Two ball bearings of 17 x 30 x 7 mm stand 6 mm apart in a 30 mm bore, and their outer rings must be held at that distance by a piece that touches nothing that turns. The outer rings' end faces reach from 27 to 30 mm in diameter; the inner rings are 21.2 mm outside. Between the inner rings lies a loose sleeve, 17.1 mm inside and 20 mm outside, which has to stay roughly in line until a shaft with a 16 mm nose and a short taper up to 17 mm is pushed through at assembly. Only light axial load passes; 400 sets a year.

Left alone, the loose sleeve could slip 3.5 mm sideways in a plain 27 mm spacer and block the shaft. So this spacer does a second job: a rib inside it, bored to 20.6 mm, lets the sleeve shift by only 0.3 mm. The sleeve's bore then still clears the 16 mm nose, and the taper pushes it into line.

The rib stops 1 mm short of both ends. It is narrower than the bearings' inner rings, so without that gap only its broken edges would keep it off them, by 0.2 mm a side.

The end faces, 27.6 to 29.3 mm between their chamfers, bear on the outer rings alone, and the outside slides into the 30 mm bore. The length is 6 mm. The load is light, so free-cutting steel serves, turned from bar, with the end faces' edges broken by 0.3 mm and the rib's by 0.5 mm.

The model, in CadQuery:

```python
"""Outer spacer."""

import cadquery as cq

LEAD_IN = 0.5
OUTPUT_BEARING = (17, 30, 7)
X_OUTPUT_BEARINGS = (361, 374)
SPACER_L = X_OUTPUT_BEARINGS[1] - X_OUTPUT_BEARINGS[0] - OUTPUT_BEARING[2]
OUTER_SPACER = (27, 29.9, SPACER_L)
SPACER_RIB_D, SPACER_RIB_AT = 20.6, 1  # a rib in the outer spacer keeps the inner one in line until the shaft comes

bore, outside, length = OUTER_SPACER

spacer = (
    cq.Workplane("XY")
    .circle(outside / 2)
    .circle(SPACER_RIB_D / 2)
    .extrude(length)
    .faces(">Z").workplane().circle(bore / 2).cutBlind(-SPACER_RIB_AT)
    .faces("<Z").workplane().circle(bore / 2).cutBlind(-SPACER_RIB_AT)
    .edges(cq.selectors.RadiusNthSelector(0)).chamfer(LEAD_IN)
    .faces("<Z or >Z").edges().chamfer(0.3)
)

result = spacer
```
